Coolant must not get under the feedback receptacle of a servo motor, where it stands on a painted aluminium plate.

Datum: the receptacle's centre, on the plate; mm.

- Receptacle: flange 34.9 square; four M3 screws in a square of 27; a tail of diameter 25 goes down through the plate.
- Plate: flat, with an opening of diameter 26.
- Gap: exactly 1 when tightened, set by a metal shim of diameter 6 round each screw.
- Neighbour: the next receptacle's seal begins 31 from the centre.
- The screws are small, so the seal may not need much force.
- Oil, coolant and spray to IP65; about 100 °C for years.
- One per motor, 1,500 a year.

With the gap fixed at 1 mm, the seal has to be soft enough to close it under four M3 screws. A solid rubber sheet would take too much force, so I use closed-cell fluororubber foam, which also stands oil and heat. It is 1.5 mm thick, and the shims squeeze it by a third.

A steel-rule die cuts it from sheet. Such a die is cheap, and a flat outline is all it has to make.

The gasket is 36.9 mm square, 1 mm beyond the flange on each side, so the flange's edge always has foam under it. The middle opening is 26 mm, like the plate's. Four 6 mm holes fit round the shims and hold the gasket in place during assembly. Between each of these and the middle opening there is still 3 mm of foam, and to the outer edge about 2 mm.

CAD program (build123d, mm):

```python
"""Feedback gasket."""

import math
from build123d import *

EDGE = 0.5
SOCKET_X = 26.5
GASKET_T = 1.5
SHIM_D = 6
FEEDBACK = dict(x=-SOCKET_X, flange=34.9, holes=27, barrel=28.6, height=25.5, tail=25, window=24, rim=35.5, pin=1.6)


def polar(r, angle):
    return r * math.cos(math.radians(angle)), r * math.sin(math.radians(angle))


def circle_of(d, count, start=0):
    return [polar(d / 2, start + 360 * k / count) for k in range(count)]


FEEDBACK["pins"] = dict(zip("ABCDEFGHIJ", [*circle_of(15, 8), *circle_of(5.5, 2)]))
socket = FEEDBACK

with BuildPart() as gasket:
    with BuildSketch():
        RectangleRounded(socket["flange"] + 2, socket["flange"] + 2, 2)
        Circle(socket["tail"] / 2 + EDGE, mode=Mode.SUBTRACT)
        with GridLocations(socket["holes"], socket["holes"], 2, 2):
            Circle(SHIM_D / 2, mode=Mode.SUBTRACT)
    extrude(amount=GASKET_T)

result = gasket.part
```
